Design the upper right air outlet of an electric helicopter's body. Warm air from the motor bay, up to 2 l/s, must leave here and flow aft along the skin.

The outlet sits in an opening in a 2 mm skin. Seen from the side, with x aft of the mast and z above ground, its corners are (225, 440), (268, 447), (263, 476) and (231, 478), the rear two rounded to 3.2 mm. The skin there leans inward by about 15 degrees toward the top and narrows aft. The front edge of the opening is the rear edge of the next skin panel, also 2 mm thick, which is screwed on and must still come off. The part is bonded in and must lie flush outside.

The fan behind it manages 450 Pa in all, so don't spend much of that here. Expect rain, sun and paint. We build 120 a year.

Air has to turn aft without a scoop standing out of the body, so the outlet is a sunken ramp. It starts about 11 mm below the surface at the front and rises to 0.4 mm below it at the rear edge.

There is no front wall. Air slips under the edge of the panel ahead, through a gap of about 9 x 30 mm, or 270 mm². At 2 l/s that is 7.4 m/s on average, but the edges are sharp and the jet narrows to about 0.6 of the gap. It leaves at 12 m/s and costs about 90 Pa, a fifth of the fan's 450. A ramp that starts 8 mm deep would leave a gap of only 6 x 30 mm and cost about 205 Pa, nearly half.

The ramp and the two side walls are 2.4 mm thick. The walls' outer edges follow the curved, leaning skin exactly, and that is why I print the part in PA12: at 120 a year a mould for such a small twisted shape isn't worth making.

The outline is 0.15 mm smaller than the opening all round. That leaves room for glue on three sides; the front stays free of it, so that the panel ahead comes off. The rear corners are rounded to 3.1 mm. The front two are sharp, as the opening is there: rounded, they would leave holes of about 2 mm below and 1 mm above.

The vent is open, so it doesn't keep water out. Worse, its lower wall falls 9 degrees toward the front and by itself would lead rain from the recess into the body. So that wall has a lip 3 mm high and 2.4 mm thick across its front end, and the water spills over the wall's outer edge and down the skin. The lip shortens the gap from 33 mm to 30, which costs about 15 of the 90 Pa.

The part in CadQuery (millimetres):

```python
"""Cowl vent right."""

import cadquery as cq

GLUE_GAP = 0.15
ROOF_FALL, ROOF_BLEND, SHOULDER_BLEND = 0.11, 10, 6
HULL_ROWS = [
    (128, 501, 49, 67, 88, 88, 406, 12, 246, 5, 16),
    (166, 500, 45, 64, 88, 88, 408, 12, 252, 5, 16),
    (215, 498, 39, 57, 80, 74, 414, 12, 270, 5, 19),
    (280, 494, 33, 48, 64, 54, 427, 11, 305, 5, 20),
    (353, 488, 30, 42, 47, 37, 444, 9, 346, 4, 20),
    (406, 485, 29, 40, 41, 32, 440, 16, 367, 3, 19),
    (460, 482, 27, 38, 40, 30, 436, 19, 375, 3, 18),
    (600, 474, 24, 34, 36, 28, 431, 17, 376, 3, 16)]
FAIRING = (166, 460)
STATIONS = 14  # steps from section to section in each stretch
COWL_VENT = [(225, 440), (268, 447), (263, 476), (231, 478)]
VENT_DEPTH, VENT_WALL, VENT_LIP = 11, 2.4, 3
Y = cq.Vector(0, 1, 0)
Z = cq.Vector(0, 0, 1)
SIDES = (1, -1)  # right, left


def inset(points, depths):
    """The corners of a polygon whose sides have moved inward by depths, one figure for each side."""
    corners = [cq.Vector(*p) for p in points]
    normals = [Z.cross((b - a).normalized()) for a, b in zip(corners, corners[1:] + corners[:1])]
    moved = []
    for k, corner in enumerate(corners):
        one, first, two, second = normals[k - 1], depths[k - 1], normals[k], depths[k]
        cross = one.cross(two).z
        moved.append((
            corner.x + (first * two.y - second * one.y) / cross,
            corner.y + (second * one.x - first * two.x) / cross,
        ))
    return moved


def across(points, y0, y1):
    """A side outline (x, z), drawn out from y0 to y1."""
    return cq.Workplane("XZ", origin=(0, y0, 0)).polyline(points).close().extrude(y0 - y1)


def row_at(rows, x):
    """The row at x, on curves that pass through the given rows and never overshoot them."""
    rates = [[(v - u) / (b[0] - a[0]) for u, v in zip(a, b)] for a, b in zip(rows, rows[1:])]
    slopes = [rates[0], *([2 * p * q / (p + q) if p * q > 0 else 0 for p, q in zip(a, b)] for a, b in zip(rates, rates[1:])), rates[-1]]
    k = min(max(sum(r[0] <= x for r in rows) - 1, 0), len(rows) - 2)
    h = rows[k + 1][0] - rows[k][0]
    t = (x - rows[k][0]) / h
    return [(1 + 2 * t) * (1 - t) ** 2 * a + t * (1 - t) ** 2 * h * p + t * t * (3 - 2 * t) * b + t * t * (t - 1) * h * q for a, b, p, q in zip(rows[k], rows[k + 1], slopes[k], slopes[k + 1])]


def corners_of(row):
    top, roof, upper, wide, floor, shoulder, rise, bottom, keel = row[1:10]
    return [
        cq.Vector(0, top),
        cq.Vector(roof, top - ROOF_FALL * roof),
        cq.Vector(upper, shoulder + rise),
        cq.Vector(wide, shoulder),
        cq.Vector(floor, bottom + keel),
        cq.Vector(0, bottom),
    ]


def section(row):
    """The skin's outline across x."""
    half = corners_of(row)
    ways = [(b - a).normalized() for a, b in zip(half, half[1:])]
    legs = [[half[0]]]
    for i, blend in enumerate((ROOF_BLEND, SHOULDER_BLEND, SHOULDER_BLEND, row[10]), 1):
        a, b = (min(blend, 0.42 * (half[j] - half[i]).Length) for j in (i - 1, i + 1))
        legs.append([half[i] - ways[i - 1] * a, half[i], half[i] + ways[i] * b])
    legs.append([half[5]])
    edges = []
    for side in SIDES:
        placed = [[cq.Vector(row[0], side * p.x, p.y) for p in leg[::side]] for leg in legs[::side]]
        for a, b in zip(placed, placed[1:]):
            edges.append(cq.Edge.makeLine(a[-1], b[0]))
            if len(b) > 1:
                edges.append(cq.Edge.makeBezier(b))
    return cq.Wire.assembleEdges(edges)


def make_skin(start, end):
    """The solid body under one stretch of the skin."""
    places = [start + (end - start) * k / STATIONS for k in range(STATIONS + 1)]
    return cq.Solid.makeLoft([section(row_at(HULL_ROWS, x)) for x in places])


def on_skin(skin, x, z):
    """The point of the right side at x and z."""
    inside = cq.Edge.makeLine(cq.Vector(x, 0, z), cq.Vector(x, 200, z)).intersect(skin)
    return cq.Vector(x, max(v.Y for v in inside.Vertices()), z)


def vent(skin, corners):
    """A ramp that sinks toward the front and lets the cooling air out."""
    rim = inset(corners, [GLUE_GAP] * 4)
    low, high = (on_skin(skin, *p) - Y * 0.4 for p in rim[1:3])
    front = on_skin(skin, (rim[0][0] + rim[3][0]) / 2, (rim[0][1] + rim[3][1]) / 2) - Y * VENT_DEPTH
    ramp = cq.Plane(low, normal=(front - low).cross(high - low).normalized())
    above_ramp = cq.Workplane(ramp).rect(200, 200).extrude(100)
    above_underside = cq.Workplane(ramp).workplane(offset=-VENT_WALL).rect(200, 200).extrude(100)

    lip_top = VENT_WALL + VENT_LIP
    lip = [inset(rim, (up, -1, VENT_WALL, back))[0] for up, back in ((lip_top, -1), (lip_top, VENT_WALL), (VENT_WALL, VENT_WALL))]  # turns rain out over the lower wall's edge
    channel = across(lip + inset(rim, (VENT_WALL, -1, VENT_WALL, -1))[1:], 20, 100).intersect(above_ramp)

    return (
        across(rim, 20, 100)
        .edges("|Y")
        .filter(lambda e: e.Center().x > 250)
        .fillet(3.1)  # sharp at the front, like the opening
        .intersect(cq.Workplane(obj=skin))
        .intersect(above_underside)
        .cut(channel)
    )


result = vent(make_skin(*FAIRING), COWL_VENT)
```
